- One half of a ball launcher's cabinet. It encloses mains parts and guides 40 to 40.6 mm balls from the filler tube, under a delivery wheel, into the lift tube.
- Datum: x from the joint with the other half, y rearward from the lift tube, z from the floor.
- Side cover seats at x 29; base at z 70.5.
- Tubes, feet at z 298: 45 mm at y 0 and −170; 18 mm at y 96. Their M3 holes face this half at z 308 and 330 (y 0), 320 (y −170) and 322 (y 96).
- Wheel axis y −106, z 235; discs 84 mm, balls ride at radius 32.
- Gear motor outside: M4 holes 48 × 30, centred 11 mm from the axis at 233°; 0.75 N m.
- Strippers at radius/angle 48/31° and 50/44°, mirrored about 75°. Sensor 5 mm at 34/68°.
- Stirrer bushes 10 mm, y −106, z 292 and 357.
- Snap-in inlet 27.5 × 47.5, 3 mm wall, y 132, z 230.
- Chassis face x 24, M4 at (−215, 88), (−36, 88), (118, 88), (−218, 164), (118, 164). The power supply's M3 screws have their heads on this face at (31.5, 114.5) and (31.5, 147.5).
- Motor and sensor leads pass through the side wall at (−204, 184).
- Cover screws M4: (−212, 232), (66, 232), (−32, 116), (−200, 140). The cover's bosses round them are 12.2 mm across at their ends.
- 3,000 a year.

Many seats have to agree with one ball path, so I mould them all into one piece, in flame-retardant ABS because mains parts lie inside. The mould opens across the cabinet, and the ribs and bosses stand on the side wall with draft.

The duct is made of 3 mm ribs that reach the joint, with a lower rib along the middle that guides the ball sideways. With the other half it leaves 43.6 mm clear, 3 mm more than the largest ball. Its bends have a 60 mm radius on the ball's centre line, except the one under the wheel, which has 32 mm.

Walls are 3 mm, which also suits the snap-in inlet. The tubes lie in half-round seats and are held by screws from outside, so they go in sideways before the cabinet closes. The four cover screws run through moulded tubes. These end in 3 mm spigots that lead the other half into place, and nine more bosses take the joint screws. A wall round the inlet keeps mains wires away from the low-voltage harness.

CAD program (CadQuery, mm):

```python
"""Far half of the cabinet. The program's x, y and z are the brief's y, z and x."""

import math
import cadquery as cq

WALL = 3
DRAFT, RIB_DRAFT, SHUT_OFF = 1, 0.6, 3  # the last on edges where the halves of a mould slide shut
COVE, ROOT = 1.2, 0.8  # radii in the corners of mouldings, and at the roots of ribs and bosses
PILOT_29 = 2.3
CLEAR_3 = 3.4
CLEAR_4 = 4.5
BOSS_D, WELL_D = 7.4, 8  # screw boss, and the well that sinks a head
SENSOR_D = 5
SENSOR_L = 20
SENSOR_COLLAR = 1.5
SENSOR_GAP = 3
CASTOR_H = 61
BASE_T = 9.53
BASE_TOP = CASTOR_H + BASE_T
BODY_HALF, BODY_FRONT, BODY_REAR, BODY_TOP = 29, -246, 132, 289
BODY_ROOM = BODY_HALF - WALL
BODY_FRONT_R, BODY_REAR_R = 42, 16
BLOCK_TOP, BLOCK_REAR = 340, 111
NECK_Y, CABLE_TUBE_Y = -170, 96
TUBE_D, CABLE_TUBE_D, TUBE_WALL = 45, 18, 1.5  # the ball tube passes a 40+ ball of 40.6
TUBE_FOOT, TUBE_SCREW_L = 298, 8
BALL_TUBE_FEET, NECK_TUBE_FEET, CABLE_TUBE_FEET = [308, 330], [320], [322]  # heights of the screws that hold each tube in the far half
FEED = (-106, 235)  # the delivery wheel's axis
STIRRER_BOSS_R, STIRRER_BOSS_TOP = 13, 359
COLLAR_R, COLLAR_TOP = 12.5, 345  # round the cable tube
BALL_WAY = 21.8  # half the duct's clear width
POCKET_CIRCLE = 32
FINGER_R = 42
DUCT_BEND, DUCT_DOWN, DUCT_UP = 60, 60, 30  # bend radius, and slopes into and out of the wheel
STAR_IN = 13
STAR_T = 1.6
FINGER_ROOM = 22.6
FEED_MOTOR_TURN = 53
BUSH_RIB = 292
BUSH_D = 10
BODY_SCREWS = [(-232, 196), (-208, 271), (-131, 324), (-36, 324), (36, 324), (72, 324), (36, 290), (117, 268), (119, 191)]
COVER_SCREWS, COVER_TUBE, COVER_BOSS = [(-212, 232), (66, 232), (-32, 116), (-200, 140)], 10.4, {-1: 9.6, 1: 13}  # from the far cover through the body into the near one
SPIGOT_D, SPIGOT_L = 7.2, 3  # on the tubes of those screws, they lead one half onto the other
MOTOR_LEAD_HOLE = (-204, 184)
GUARD_R = 43
STRIPPER_T, STRIPPER_SCREWS = 4, [(48, 31), (50, 44)]  # radius and angle about the wheel
DUCT_MIDDLE = 90 + (DUCT_UP - DUCT_DOWN) / 2  # the ways into and out of the wheel, and their strippers, are mirrored in this line
FEED_SENSOR = (34, 68)  # radius and angle about the wheel
INLET_Z, INLET_CUT = 230, (27.5, 47.5)  # IEC 60320 C14 with switch and fuse
MAINS_WALL = (66, 203, 258)  # front, foot and top of the wall round the inlet
PANEL_DEPTH = {-1: 58, 1: 68}  # the far cover, deeper for the feed motor
CHASSIS_HALF = 24
CHASSIS_SCREWS = {-1: [(-215, 88), (-36, 88), (118, 88)], 1: [(-215, 88), (-36, 88), (118, 88), (-218, 164), (118, 164)]}
SUPPLY_AT, SUPPLY = (45, 131), (129, 97, 30)
SUPPLY_HOLES = [(SUPPLY[0] / 2 - 78, s * 16.5) for s in (-1, 1)]  # two M3, 33 apart and 78 from the terminals' end
FEED_GEARBOX = (58, 40, 33, 18, (48, 30), 4, 13)


def polar(r, angle, centre=(0, 0)):
    return centre[0] + r * math.cos(math.radians(angle)), centre[1] + r * math.sin(math.radians(angle))


def grid(centre, pitch):
    return [(centre[0] + a * pitch[0] / 2, centre[1] + b * pitch[1] / 2) for a in (-1, 1) for b in (-1, 1)]


def gearbox_holes(box):
    return grid((box[3] - box[0] / 2, 0), box[4])


FEED_MOTOR_SCREWS = [polar(b, FEED_MOTOR_TURN + 90, polar(a, FEED_MOTOR_TURN, FEED)) for a, b in gearbox_holes(FEED_GEARBOX)]
SUPPLY_SCREWS = [(SUPPLY_AT[0] + a, SUPPLY_AT[1] + b) for a, b in SUPPLY_HOLES]
STRIPPER_POSTS = [polar(r, DUCT_MIDDLE + s * (DUCT_MIDDLE - a), FEED) for s in (-1, 1) for r, a in STRIPPER_SCREWS]
TUBE_FEET = [((y, z), d / 2 - TUBE_WALL + TUBE_SCREW_L) for y, d, heights in ((0, TUBE_D, BALL_TUBE_FEET), (NECK_Y, TUBE_D, NECK_TUBE_FEET), (CABLE_TUBE_Y, CABLE_TUBE_D, CABLE_TUBE_FEET)) for z in heights]  # the tips end flush with the bores
FEED_SENSOR_END = STAR_IN + STAR_T + SENSOR_GAP + SENSOR_L


def belt(*circles):
    """The face inside a belt round circles (x, y, r), taken anticlockwise; a negative r bends it inward."""
    lines = []
    for (ax, ay, ar), (bx, by, br) in zip(circles, circles[1:] + circles[:1]):
        out = math.degrees(math.atan2(by - ay, bx - ax) - math.acos((ar - br) / math.hypot(bx - ax, by - ay)))
        lines.append((polar(ar, out, (ax, ay)), polar(br, out, (bx, by)), out))
    outline = cq.Workplane("XY").moveTo(*lines[-1][1])
    for (x, y, r), (_, _, before), (end, onward, after) in zip(circles, lines[-1:] + lines, lines):
        sweep = (after - before) % 360 - (360 if r < 0 else 0)
        outline = outline.threePointArc(polar(r, before + sweep / 2, (x, y)), end).lineTo(*onward)
    return cq.Face.makeFromWires(outline.wire().val())


def rounded(corners, inset=0):
    """The face inside corners (x, y, radius), taken anticlockwise, with its sides moved in by inset."""
    circles = []
    for a, b, c in zip(corners[-1:] + corners, corners, corners[1:] + corners[:1]):
        u = (cq.Vector(*b[:2]) - cq.Vector(*a[:2])).normalized()
        v = (cq.Vector(*c[:2]) - cq.Vector(*b[:2])).normalized()
        r = max(b[2] - inset, 1) if u.cross(v).z > 0 else -max(b[2] + inset, 1)
        centre = cq.Vector(*b[:2]) + cq.Vector(-u.y - v.y, u.x + v.x) * ((r + inset) / (1 + u.dot(v)))
        circles.append((centre.x, centre.y, r))
    return belt(*circles)


def oblong(x0, x1, y0, y1, r=0):
    corners = [(x0, y0, r), (x1, y0, r), (x1, y1, r), (x0, y1, r)]
    if r:
        return rounded(corners)
    return cq.Face.makeFromWires(cq.Wire.makePolygon([cq.Vector(*c[:2]) for c in corners], close=True))


def drawn(face, z0, z1, draft=DRAFT, edge=0):
    """An outline drawn from z0 to z1, narrowing by the draft, with a radius on its top edge."""
    face = face.moved(cq.Location(cq.Vector(0, 0, z0)))
    solid = cq.Solid.extrudeLinear(face, cq.Vector(0, 0, z1 - z0), draft)
    return cq.Workplane(obj=solid).faces(">Z").edges().fillet(edge).val() if edge else solid


def peg(at, d, z0, z1, draft=RIB_DRAFT):
    """A boss, or the pin that leaves a hole: d across at z0, narrowing toward z1."""
    plane, length = cq.Plane((*at, z0), (1, 0, 0), (0, 0, z1 - z0)), abs(z1 - z0)
    if draft:
        solid = cq.Solid.makeCone(d / 2, d / 2 - length * math.tan(math.radians(draft)), length)
    else:
        solid = cq.Solid.makeCylinder(d / 2, length)
    return solid.moved(cq.Location(plane))


def rod(start, way, d, length):
    return cq.Solid.makeCylinder(d / 2, length, cq.Vector(*start), cq.Vector(*way))


def turned(profile, at=(0, 0, 0), way=(0, 0, 1)):
    """A profile of points (radius, height) turned about an axis along z or y."""
    seam, normal = ((1, 0, 0), (0, -1, 0)) if way[2] else ((0, 0, -1), (1, 0, 0))
    return cq.Workplane(cq.Plane(at, seam, normal)).polyline(profile).close().revolve(360, (0, 0, 0), (0, 1, 0)).val()


def group(*solids):
    """Solids on one stack, to be joined or cut together."""
    return cq.Workplane("XY").newObject(solids)


def rooted(*solids, r=ROOT):
    """Ribs or bosses that reach 1 into the side wall, each with a radius at its root and a patch of that wall."""
    def with_root(solid):
        box = solid.BoundingBox()
        patch = drawn(oblong(box.xmin - 1.5 * r, box.xmax + 1.5 * r, box.ymin - 1.5 * r, box.ymax + 1.5 * r), BODY_ROOM, BODY_ROOM + 1, 0)
        both = cq.Workplane(obj=solid).union(patch, clean=False).solids()
        wall = [f for f in both.faces("|Z").vals() if abs(f.Center().z - BODY_ROOM) < 0.01][0]
        return both.newObject([e for wire in wall.innerWires() for e in wire.Edges()]).fillet(r).val()
    return group(*[with_root(solid) for solid in solids])


def band_outline(inset=0, foot=BASE_TOP):
    return rounded([(BODY_FRONT, foot, 2 + 2 * inset), (BODY_REAR, foot, 2 + 2 * inset), (BODY_REAR, BODY_TOP, BODY_REAR_R), (BODY_FRONT, BODY_TOP, BODY_FRONT_R)], inset)


def body_skin(inset=0, foot=BASE_TOP, edge=0):
    """Half of the black body above z = 0: band, top block, its round nose and the stirrer's boss."""
    depth, top, roof = BODY_HALF - inset, BLOCK_TOP - inset, STIRRER_BOSS_TOP - 0.85 * inset
    return (
        cq.Workplane(obj=drawn(oblong(NECK_Y - 40, BLOCK_REAR - inset, BODY_TOP - 20, top, 2), 0, depth, DRAFT, edge))
        .cut(drawn(oblong(NECK_Y - 50, NECK_Y, 0, 400), -1, 40, 0).cut(rod((NECK_Y, 0, 0), (0, 1, 0), 2 * depth, 400)))
        .union(drawn(band_outline(inset, foot), 0, depth, DRAFT, edge))
        .union(turned([(0, top - 5), (STIRRER_BOSS_R - inset, top - 5), (STIRRER_BOSS_R - inset, roof - 0.5), (0, roof)], (FEED[0], 0, 0), (0, 1, 0)))
        .cut(drawn(oblong(-300, 200, 0, 400), 0, -20, 0))
    )


def duct_outline(out):
    """What lies inside the ball's way, moved out from its middle line: down the neck, under the wheel, up to the tube."""
    def bend_height(y, slope, side):
        a = math.radians(slope)
        return FEED[1] + (DUCT_BEND - POCKET_CIRCLE + side * (y - FEED[0]) * math.sin(a)) / math.cos(a)
    front, rear = NECK_Y + DUCT_BEND, -DUCT_BEND
    return belt((NECK_Y - out + 1, 380, 1), (front, bend_height(front, DUCT_DOWN, -1), DUCT_BEND + out), (*FEED, POCKET_CIRCLE + out),
                (rear, bend_height(rear, DUCT_UP, 1), DUCT_BEND + out), (out - 1, 380, 1))


def duct_rib(near, far, tip):
    """A rib from the side wall to the depth tip, between two lines along the ball's way."""
    lean = (BODY_ROOM + 1 - tip) * math.tan(math.radians(RIB_DRAFT))
    return drawn(duct_outline(far), BODY_ROOM + 1, tip, RIB_DRAFT).cut(drawn(duct_outline(near + lean), tip - 0.5, BODY_ROOM + 2, RIB_DRAFT), drawn(oblong(-300, 200, BLOCK_TOP, 400), -1, 40, 0))


def body_notches():
    """The half-round seats, the inlet's window and the open underside, which widen toward the other half."""
    upright, inlet = lambda y, d, z0: rod((y, z0, 0), (0, 1, 0), d, 420 - z0), INLET_CUT[1] / 2 + 0.8
    return group(
        upright(0, TUBE_D, TUBE_FOOT), upright(NECK_Y, TUBE_D, TUBE_FOOT), upright(CABLE_TUBE_Y, CABLE_TUBE_D, TUBE_FOOT), upright(FEED[0], BUSH_D + 0.02, BUSH_RIB - 5),
        drawn(oblong(BODY_REAR - 8, BODY_REAR + 60, INLET_Z - inlet, INLET_Z + inlet), -1, INLET_CUT[0] / 2, SHUT_OFF),
        drawn(oblong(BODY_FRONT + 2.1, BODY_REAR - 2.1, BASE_TOP - 1.5, BASE_TOP + 4), 0, BODY_ROOM, SHUT_OFF),
    )


def body_half():
    """What the two halves share."""
    deep, (front, foot, top) = BODY_ROOM + 1, MAINS_WALL
    ribs = (
        rooted(duct_rib(-BALL_WAY - WALL, -BALL_WAY, 0))
        .cut(peg(FEED, 2 * FINGER_R + 8, -1, deep + 1))
        .union(duct_rib(-1.1, 1.1, BALL_WAY))
        .cut(peg(FEED, 2 * GUARD_R - 1, -1, FINGER_ROOM))
        .union(rooted(duct_rib(BALL_WAY, BALL_WAY + WALL, 0)))
        .union(rooted(*[drawn(oblong(*wall), deep, 0, RIB_DRAFT) for wall in ((front - 1.3, front + 1.3, foot, top), (front - 1.3, BODY_REAR, top - 1.3, top + 1.3))]))  # keeps the mains wires from the harness
        .union(rooted(drawn(oblong(NECK_Y + BALL_WAY + 2, -BALL_WAY - 6, BUSH_RIB - 1.6, BUSH_RIB + 1.6), deep, 0, RIB_DRAFT)))
        .union(rooted(*[drawn(oblong(CABLE_TUBE_Y - 16, BLOCK_REAR - 1.5, z - WALL, z), deep, 0, RIB_DRAFT) for z in (TUBE_FOOT + 0.3, TUBE_FOOT + 11)]))
        .cut(rod((CABLE_TUBE_Y, TUBE_FOOT - 9, 0), (0, 1, 0), CABLE_TUBE_D - 2 * TUBE_WALL, 20))
        .intersect(body_skin(WALL / 2))
    )
    return (
        body_skin()
        .union(turned([(0, BLOCK_TOP - 1), (COLLAR_R, BLOCK_TOP - 1), (COLLAR_R, COLLAR_TOP - 0.5), (0, COLLAR_TOP)], (CABLE_TUBE_Y, 0, 0), (0, 1, 0)))
        .cut(body_skin(WALL, BASE_TOP - 20, COVE))
        .cut(drawn(oblong(-300, 200, 0, 400), 0, -20, 0))
        .union(ribs)
        .cut(body_notches())
        .union(rooted(*[peg(p, COVER_TUBE, deep, 0) for p in COVER_SCREWS]))
    )


def cover_pilots(side):
    """Rings on the body that take the bosses of that side's cover."""
    d = COVER_BOSS[side] - 2 * (PANEL_DEPTH[side] - BODY_HALF) * math.tan(math.radians(RIB_DRAFT)) + 0.2
    return [turned([(d / 2, BODY_HALF - 1), (d / 2 + 2, BODY_HALF - 1), (d / 2 + 1.9, BODY_HALF + 3), (d / 2 + 0.6, BODY_HALF + 3), (d / 2, BODY_HALF)], (*p, 0)) for p in COVER_SCREWS]


sensor, sunk = polar(*FEED_SENSOR, FEED), [(p, seat) for p, seat in TUBE_FEET if seat < BODY_HALF]
body = (
    body_half()
    .union(group(*[peg(p, WELL_D + (3.6 if seat < BODY_HALF else 0), BODY_ROOM + 1, seat - TUBE_SCREW_L - 1) for p, seat in TUBE_FEET]))
    .cut(body_notches())
    .union(rooted(*[peg(p, WELL_D + 4.6, BODY_ROOM + 1, 0) for p in BODY_SCREWS], *[peg(p, BOSS_D, BODY_ROOM + 1, STRIPPER_T / 2) for p in STRIPPER_POSTS]))
    .union(group(*[peg(p, 10, BODY_ROOM + 1, CHASSIS_HALF) for p in CHASSIS_SCREWS[1]], *[peg(p, SPIGOT_D, 0, -SPIGOT_L, 5) for p in COVER_SCREWS], *cover_pilots(1)))
    .union(peg(sensor, SENSOR_D + 4.4, BODY_HALF - 1, FEED_SENSOR_END - SENSOR_COLLAR))
    .cut(group(*[peg(p, WELL_D + 0.4, 30, WALL) for p in BODY_SCREWS], *[peg(p, WELL_D - 1, 30, seat) for p, seat in sunk], *[peg(p, CLEAR_3 - 0.2, 30, seat - TUBE_SCREW_L, 0) for p, seat in TUBE_FEET]))
    .cut(group(*[peg(p, 3.9, -1, 5, 0) for p in BODY_SCREWS], *[peg(p, PILOT_29, 0, BODY_ROOM - 1) for p in STRIPPER_POSTS], *[peg(p, CLEAR_4 + 0.7, 30, -SPIGOT_L - 1) for p in COVER_SCREWS]))
    .cut(group(*[peg(p, CLEAR_4, 22, 30, 0) for p in CHASSIS_SCREWS[1] + FEED_MOTOR_SCREWS], *[peg(p, 9, 22, 30) for p in SUPPLY_SCREWS], peg(MOTOR_LEAD_HOLE, 12, 22, 30)))
    .cut(group(peg(FEED, 14, 22, 30), peg(sensor, SENSOR_D + 0.1, 20, 40, 0)))
)

result = body
```
